Under a robot vacuum's sliding bumper, this part closes the lower edge, keeps the bumper's ends from lifting off and guides its 4 mm rearward stroke. From the robot's centre (x right, y forward) and the floor: the bumper wall ends at 15.7 mm height, radius 161 to 163 mm; its eight screw bosses end at 16.4 mm, radius 158 mm, at 2.2, 28, 56, 81, 99, 124, 152 and 177.8°, for 2.2 mm screws with heads 4.2 × 1.8 mm; two chassis lugs, 16 to 18 mm high, have slots whose front ends seat a 3 mm pin at x ±154.4, y 17, under 1.5 N of spring force. Pushed on a flank, the bumper also gives up to 2.5 mm sideways, while a ramp in the slot leads its pin 3 mm rearward. The lid's edge laps 1 mm over the bumper's top ledge, 0.3 mm above it. Fixed sensor pockets reach radius 157.3 mm between 8 and 20° on both flanks, on each side a front sensor looks down through a window that reaches radius 150.6 mm between 50 and 56°, a fixed ring of 13 mm radius surrounds a shaft at x 107, y 88, low sills strike from ahead, and 60,000 are made yearly.

One flat half ring can do all three jobs. It is moulded in ABS, 2.3 mm thick and 10 mm wide, with a flat parting. Its top at 15.7 mm runs 0.3 mm under the chassis lugs, so the bumper's ends can't lift; the lid's edge holds its nose down. Two 3 mm pins rise to 18.5 mm, right through the lugs' slots.

Round pads at the eight screws fill the step up to the bosses. The heads sit in 4.6 mm recesses and end flush with the underside, leaving 1.2 mm of plastic under each head.

The cut-outs allow for the stroke. Beside the sensor pockets the ring is cut back to 161 mm radius, level with the inside of the bumper wall, from 7.4 to 22.4°, with more room at the front end because that end moves towards the pocket. A cut to 160 mm would clear the straight stroke, but not a push on the flank: 2.5 mm sideways and 3 mm rearward close the gap by 2.5 × cos 20° + 3 × sin 20° = 3.4 mm, and with only 2.7 mm there the strip would strike the pocket. At 161 mm the gap is 3.7 mm, and 0.3 mm of it is left. The ring is only 2 mm wide and 1 to 1.9 mm thick there, so the screws at 2.2 and 28° hold it on either side. A notch to 154.9 mm radius, from 50 to 58°, keeps the pressed strip off each front sensor's window. If it ended at 54.6°, short of the screw's pad, it would end too soon: at 56° the ring's edge at 153 mm comes in by 4 × sin 56° = 3.3 mm on the straight stroke and by 2.5 × cos 56° + 3 × sin 56° = 3.9 mm in a push on the flank, and would cover a corner of the window by 0.9 and 1.5 mm. So the notch runs on past the pad and takes 0.1 mm off its edge. That clears the window by 154.9 - 3.9 - 150.6 = 0.4 mm at worst and leaves 0.8 mm of plastic beside the head's recess. The notch round the shaft has a 16 mm radius and is centred 2 mm ahead of it, half the stroke, which leaves 1 mm at both ends of travel, and 16 - 13 - √(2.5² + 1²) = 0.3 mm in a push on the flank. A chamfer 3 mm wide and 1.3 mm high helps the edge ride up low sills.

CAD program (build123d, mm):

```python
"""Lower strip."""

import math
from build123d import *

WALL = 2
DRAFT = 0.6
LEAN = math.tan(math.radians(DRAFT))
SMALL_CLEAR = 2.5
R = 163
HEM_Z = 14
BUMPER_END = 3
BUMPER_Z = 15.7
STRIP_R = 153
STRIP_SCREWS = [(158, a) for a in (2.2, 28, 56, 81, 99, 124, 152, 177.8)]  # radius, angle
STRIP_HEAD_Z = 15.2
STRIP_BOSS_Z = 16.4
GUIDE_PIN = (154.4, 17)
BRUSH = (107, 88)


def polar(r, angle, centre=(0, 0)):
    return centre[0] + r * math.cos(math.radians(angle)), centre[1] + r * math.sin(math.radians(angle))


def outline(points, r=0):
    face = Face(Wire.make_polygon(points))
    return face.fillet_2d(r, face.vertices()) if r else face


def rectangle(x0, x1, y0, y1, r=0):
    x0, x1, y0, y1 = *sorted((x0, x1)), *sorted((y0, y1))
    return outline([(x0, y0), (x1, y0), (x1, y1), (x0, y1)], r)


def circle(x, y, d):
    return Face(Wire.make_circle(d / 2, Plane((x, y, 0))))


def sector(r0, r1, a0, a1):
    arcs = [Edge.make_three_point_arc(polar(r, a), polar(r, (a0 + a1) / 2), polar(r, b)) for r, a, b in ((r1, a0, a1), (r0, a1, a0))]
    return Face(Wire([arcs[0], Edge.make_line(polar(r1, a1), polar(r0, a1)), arcs[1], Edge.make_line(polar(r0, a0), polar(r1, a0))]))


def prism(face, z0, z1, draft=DRAFT):
    """The outline at z0, drawn to z1 and narrowing by the draft on its way."""
    solid = Solid.extrude(Pos(0, 0, z0) * face.face(), (0, 0, z1 - z0))
    sides = [f for f in solid.faces() if abs(f.normal_at().Z) < 0.01]
    return solid.draft(sides, Plane((0, 0, z0), z_dir=(0, 0, z1 - z0)), draft) if draft else solid


def block(x0, x1, y0, y1, z0, z1, draft=DRAFT, r=0):
    return prism(rectangle(x0, x1, y0, y1, r), z0, z1, draft)


def box(x0, x1, y0, y1, z0, z1, r=0):
    return block(x0, x1, y0, y1, z0, z1, 0, r)


def post(x, y, d, z0, z1, draft=DRAFT):
    return prism(circle(x, y, d), z0, z1, draft)


def pin(x, y, d, z0, z1):
    return post(x, y, d, z0, z1, 0)


def turned(points, x=0, y=0):
    """A profile of (r, z) points, revolved about the upright through x, y."""
    return Pos(x, y) * Solid.revolve(Plane.XZ * outline(points), 360, Axis.Z).rotate(Axis.Z, -90)


def both(*solids):
    return [*solids, *(s.mirror(Plane.YZ) for s in solids)]


def skin(z, inset=0):
    """Radius of the drafted outer wall at a height."""
    return R - inset - (z - HEM_Z) * LEAN


def drum(inset, z0, z1):
    return Solid.make_cone(skin(z0, inset), skin(z1, inset), z1 - z0, Plane((0, 0, z0), x_dir=(0, 1, 0), z_dir=(0, 0, 1)))


with BuildPart() as strip:
    add(turned([(STRIP_R, HEM_Z - 0.6), (R - 3, HEM_Z - 0.6), (R, HEM_Z + 0.7), (R, BUMPER_Z), (STRIP_R, BUMPER_Z)]))
    add([pin(*polar(*at), 6.4, HEM_Z + 1, STRIP_BOSS_Z) & drum(WALL + 0.15, HEM_Z, 20) for at in STRIP_SCREWS])
    add(box(-180, 180, BUMPER_END, 180, 0, 30), mode=Mode.INTERSECT)
    # room for the sensors and the brush's shaft, also in a push on the flank
    add([*both(prism(sector(150, R - WALL, 7.4, 22.4), 10, 20, 0), prism(sector(150, 154.9, 50, 58), 10, 20, 0)), pin(BRUSH[0], BRUSH[1] + 2, 32, 10, 20), box(-15, 15, 150, STRIP_R + 1, 10, 20)], mode=Mode.SUBTRACT)
    add(both(pin(*GUIDE_PIN, 3, HEM_Z, BUMPER_Z + 2.8)))
    for at in STRIP_SCREWS:
        add([pin(*polar(*at), SMALL_CLEAR, 10, 20), pin(*polar(*at), 4.6, 10, STRIP_HEAD_Z)], mode=Mode.SUBTRACT)

result = strip.part
```
